The outer shell of a toy robot's left arm closes over an inner shell that carries the shoulder journal and the hand. Positions count from the shoulder's axis, x to the rear, z up and depth outward from the seam: the inner shell offers two ledges for catches at (1.4, 5.9) and (2.2, -5.4), 3.35 mm below the seam, a 2.4 mm locating hole at (-5.4, -0.8), and at the elbow (-20.5, -3) a 5.15 mm socket, its floor 1.4 mm below the seam, with a clear hole for a 2.3 x 8 mm tapping screw from the body's side, whose head seats 2.7 mm below the seam. From the elbow the forearm bends 13 degrees inward. Counted as if it were straight, the inner shell is closed all round from 40 to 37.2 mm in front of the shoulder, and the hand's 4 mm shank lies at the elbow's height in an open slot of a wall 29.6 mm in front of the shoulder, which this shell must close; children twist the arm with 0.34 N m, and 100,000 are needed a year.

A screw at the elbow alone would let the shoulder end gape when the arm is twisted, and a second screw would cost assembly time. So two moulded hooks hold the shoulder end and one screw holds the elbow.

I use ABS with 1.3 mm walls; it bends enough for the hooks. Each is 2.3 mm wide, about 10 mm long and 1.15 mm thick at its root. It gives way by 0.65 mm as it snaps in, a strain of 1.5 x 1.15 x 0.65 / 10.2², or about 1.1 %. Windows in the outer face let the mould form the barbs without slides.

A 2.2 mm dowel places the shell in the locating hole. The elbow's 5 mm boss enters the socket and takes the screw, which stays hidden on the body's side. A tapered pad reaches down to the shank and shuts the open slot. The shell ends short of the wrist, where the inner shell goes all the way round.

The part in build123d (millimetres):

```python
"""Arm cover left. From the shoulder's axis x points to the rear and y up (the brief's z); z is the depth outward from the seam."""

import math
from build123d import *

THIN_WALL = 1.3
FINE_DRAFT = 0.6
SHUT_DRAFT = 2.2
PLAY = 0.2
SCREW_L = 8
PILOT_D = 1.85
PILOT_L = 7.5
BOSS_D = 5.0
ARM_HALF, ELBOW_RISE, SHOULDER_RISE = 4.8, 6.8, 8
SHOULDER_R, ELBOW_X, ELBOW_Z, ELBOW_R = 10.5, -20.5, -3, 5.8
UPPER_ARM, UPPER_ARM_H = 188, 15  # its direction from the shoulder, and its height there
ELBOW_BEND = 13  # the forearm points inward; its sizes count as if it were straight
WRIST_X, WRIST_H, FOREARM_H, WRIST_D = -40, 14.5, 10, 4
WRIST_WALL = 2.8
REAR_WALL_X = -29.6
FOREARM_WINDOW_X, FOREARM_WINDOW_L, FOREARM_WINDOW_W, ELBOW_CREASE = -35.3, 4.6, 2.6, 0.9
HOOKS = [(1.4, 5.9, 0, 8, 2.8), (2.2, -5.4, 0, 8, 2.8)]  # x, y, z of the seam, way of the barb in degrees, and its window's length at the barb plus 0.7
HOOK_T, HOOK_W, HOOK_BARB, HOOK_CATCH = 1.1, 2.4, 0.7, -3.5
ARM_DOWEL, ELBOW_SEAT, ELBOW_JOINT = (-5.4, -0.8), -2.7, -1.4  # a screw goes into the elbow from the inner side


def tan(degrees):
    return math.tan(math.radians(degrees))


def pin(at, way, d, length, draft=FINE_DRAFT):
    """A round post or core pin: d across at its root, thinner toward its tip (thicker if draft is negative)."""
    plane = Plane(origin=at, z_dir=way)
    if not draft:
        return Solid.make_cylinder(d / 2, length, plane)
    return Solid.make_cone(d / 2, d / 2 - length * tan(draft), length, plane)


def pilot(at, way, length=PILOT_L):
    """The hole in which a tapping screw cuts its thread."""
    return pin(at, way, PILOT_D, length)


def both_sides(*points):
    """An outline that is symmetric about the x axis, from the points of its upper side."""
    return [*[(x, -y) for x, y in points], *reversed(points)]


def turned(*points):
    """The solid that an outline of (radius, z) sweeps about z."""
    with BuildPart() as solid:
        with BuildSketch(Plane.XZ):
            Polygon(*points, align=None)
        revolve(axis=Axis.Z)
    return solid.part


def slab(x0, x1, z0, z1, root, tip, draft=FINE_DRAFT):
    """A block along -y, drawn from the depth root to the depth tip. It has these sizes at its root, and is thinner toward its tip (thicker if draft is negative)."""
    corners = lambda depth, less: Wire.make_polygon([(x0 + less, -depth, z0 + less), (x1 - less, -depth, z0 + less), (x1 - less, -depth, z1 - less), (x0 + less, -depth, z1 - less)])
    return Solid.make_loft([corners(root, 0), corners(tip, abs(tip - root) * tan(draft))], ruled=True)


def forearm_place(side=-1):
    """The forearm on its left (-1) or right (1) arm."""
    return Location((ELBOW_X, 0, 0), (0, side * ELBOW_BEND, 0)) * Pos(-ELBOW_X, 0, 0)


def at(place, x=0, y=0, z=0):
    return tuple((place * Pos(x, y, z)).position)


def arm_form(less=0.0, wrist=WRIST_X):
    """The left arm with its cover, z outward; with less, the room inside, which ends at wrist."""
    def forearm(inset):
        high, low = WRIST_H / 2 - less - inset, FOREARM_H / 2 - less - inset
        return Wire.make_polygon([(x, ELBOW_Z + y) for x, y in both_sides((wrist, high + (high - low) * (WRIST_X - wrist) / (ELBOW_X - WRIST_X)), (ELBOW_X, low))])

    def upper_arm(inset):
        return Wire.make_polygon(both_sides((4, UPPER_ARM_H / 2 - less - inset), (19, FOREARM_H / 2 - 0.6 - less - inset))).rotate(Axis.Z, UPPER_ARM)

    elbow = lambda inset: Pos(ELBOW_X, ELBOW_Z) * Wire.make_circle(ELBOW_R - less - inset)
    shoulder = lambda inset: Wire.make_circle(SHOULDER_R - less - inset)
    with BuildPart() as form:
        for outline, rise, bevel in ((forearm, ARM_HALF, 1.4), (upper_arm, ARM_HALF + 0.7, 1.4), (elbow, ELBOW_RISE, 0.7), (shoulder, SHOULDER_RISE, 1.5)):
            levels = [(0, 0)]
            for way, high, edge in ((-1, ARM_HALF - less, 0.7 - 0.5 * less), (1, rise - less, bevel - 0.5 * less)):
                levels += [(way * (high - edge), 0.15), (way * high, 0.15 + edge)] if edge > 0.3 else [(way * high, 0.15)]
            limb = Solid.make_loft([Pos(0, 0, z) * outline(inset) for z, inset in sorted(levels)], ruled=True)
            add(forearm_place() * limb if outline is forearm else limb)
    return form.part


def inside_seam():
    """All on the body's side of the seam between the left arm and its cover."""
    with BuildPart() as side:
        with BuildSketch(Plane.XZ):
            Polygon((ELBOW_X - 60, -60), (60, -60), (60, 0), (ELBOW_X, 0), (ELBOW_X - 60, -60 * tan(ELBOW_BEND)), align=None)
        extrude(amount=60, both=True)
    return side.part


UP = (0, 0, 1)
DOWN = (0, 0, -1)


def hook_place(hook):
    return Location(hook[:3], (0, 0, hook[3]))


def at_hook(hook, a0, a1, width, z0, z1, draft=0.0):
    """A block at a hook, from a0 to a1 in the way of its barb; with draft it is thinner toward its top."""
    return hook_place(hook) * Rot(-90, 0, 0) * slab(a0, a1, -width / 2, width / 2, z0, z1, draft)


def hook_window(hook):
    """The window through which the mould forms a hook's barb."""
    return at_hook(hook, 0, hook[4] - 0.7, HOOK_W + 0.1, HOOK_CATCH, SHOULDER_RISE + 1, -SHUT_DRAFT)


def along_forearm(x0, x1):
    """All between two cuts square across the left forearm."""
    return forearm_place() * Solid.make_box(x1 - x0, 40, 40, Plane((x0, -20, -20)))


def forearm_window():
    x, y, z = at(forearm_place(), FOREARM_WINDOW_X, ELBOW_Z, ARM_HALF)
    return Pos(x, y) * Rot(-90, 0, 0) * slab(-FOREARM_WINDOW_L / 2, FOREARM_WINDOW_L / 2, -FOREARM_WINDOW_W / 2, FOREARM_WINDOW_W / 2, z - 2.2, z + 2, -SHUT_DRAFT)


left = True

root = SHOULDER_RISE - 0.6
with BuildPart() as cover:
    add(arm_form())
    with BuildPart(mode=Mode.SUBTRACT):  # a crease before the elbow's boss
        add(Pos(ELBOW_X, ELBOW_Z) * turned((ELBOW_R + 0.05, 0), (ELBOW_R + ELBOW_CREASE, 0), (ELBOW_R + ELBOW_CREASE + 0.2, ELBOW_RISE), (ELBOW_R - 0.05, ELBOW_RISE)))
        add(forearm_place() * Solid.make_box(ELBOW_R + 2, 20, 5, Plane((ELBOW_X - ELBOW_R - 3, ELBOW_Z - 10, ARM_HALF - 0.4))), mode=Mode.INTERSECT)
    add([arm_form(THIN_WALL, WRIST_X - 1), inside_seam(), along_forearm(WRIST_X - 2, WRIST_X + WRIST_WALL + 0.1), forearm_window()], mode=Mode.SUBTRACT)
    add([pin((*ARM_DOWEL, -2.2), UP, 2.2, SHOULDER_RISE + 1.6, -FINE_DRAFT), pin((ELBOW_X, ELBOW_Z, ELBOW_JOINT), UP, BOSS_D, ELBOW_RISE - 0.6 - ELBOW_JOINT, -FINE_DRAFT)])
    add(forearm_place() * pin((REAR_WALL_X + 0.2, ELBOW_Z, ARM_HALF - 1), DOWN, 3.7, ARM_HALF - 1 - (WRIST_D + PLAY) / 2, 22))  # a pad shuts the slot over the hand's shank
    add(pilot((ELBOW_X, ELBOW_Z, ELBOW_JOINT), UP, ELBOW_SEAT + SCREW_L + 0.5 - ELBOW_JOINT), mode=Mode.SUBTRACT)
    for hook in HOOKS:
        with BuildPart():
            with BuildSketch(Plane(hook_place(hook) * Rot(90, 0, 0))):
                Polygon((-HOOK_T - (root + ARM_HALF) * tan(SHUT_DRAFT), root), (-HOOK_T + 0.1, 0.1 - ARM_HALF), (-0.2, 0.1 - ARM_HALF), (HOOK_BARB, HOOK_CATCH - 0.2), (HOOK_BARB, root), align=None)
            extrude(amount=HOOK_W, both=True)
            add(at_hook(hook, -3, 3, HOOK_W - 0.1, -ARM_HALF, root, -FINE_DRAFT), mode=Mode.INTERSECT)
        add(hook_window(hook), mode=Mode.SUBTRACT)
    if not left:
        mirror(about=Plane.XY, mode=Mode.REPLACE)

result = cover.part
```
